- One of three loose blades under the disc of a robotic mower. It cuts grass and gives way when it hits a stone.
- Swings freely on a 6 mm shoulder, 84 mm from the disc's axis, in a gap 1.5 mm high.
- The disc is 95 mm in radius and turns at 2,500 rpm, in either direction.
- The tip must cut a circle of at least 200 mm and stay inside a guard of 115 mm radius.
- Folded right back, no part may stand out past the disc.
- Works in wet grass, sap and sand. The owner replaces it with a hand tool.
- 90,000 a year for new mowers, and spares on top.

The disc runs both ways, so both long edges are ground, at 20 degrees. When one side dulls, the other still cuts.

The blade is 35 × 18 × 0.6 mm with its eye 9.5 mm from one end. The tip then reaches 84 + 25.5 = 109.5 mm, a 219 mm circle. Folded back, the short end's corners reach 94 mm, just inside the disc.

Thin strip keeps it light: about 2.5 g, which pulls on the pivot with 16 N at full speed (0.0025 × 262² × 0.092). That holds it out against grass, yet a stone can push it back. The 6.3 mm eye leaves 0.3 mm of play on the shoulder, so it keeps swinging when dirty.

Stainless 420 hardens and resists sap. The shape is flat, so it is blanked from strip, then hardened, and ground last so that the heat can't spoil the edge.

CAD program (CadQuery, mm):

```python
"""Blade."""

import math
import cadquery as cq

BLADE_LONG = 35
BLADE_WIDE = 18
BLADE_THICK = 0.6
BLADE_EYE = 9.5
BLADE_HOLE = 6.3
BLADE_BEVEL = 20

edge, run = BLADE_WIDE / 2, 1 / math.tan(math.radians(BLADE_BEVEL))

bevel = (
    cq.Workplane("YZ")
    .polyline([(edge, 0), (edge, 1), (edge - run, 1)])
    .close()
    .extrude(BLADE_LONG, both=True)
)

result = (
    cq.Workplane("XY")
    .center(BLADE_LONG / 2 - BLADE_EYE, 0)
    .box(BLADE_LONG, BLADE_WIDE, BLADE_THICK, centered=(True, True, False))
    .edges("|Z")
    .fillet(0.5)
    .faces("<Z")
    .workplane(origin=(0, 0, 0))
    .hole(BLADE_HOLE)
    .cut(bevel)
    .cut(bevel.mirror("XZ"))
)
```
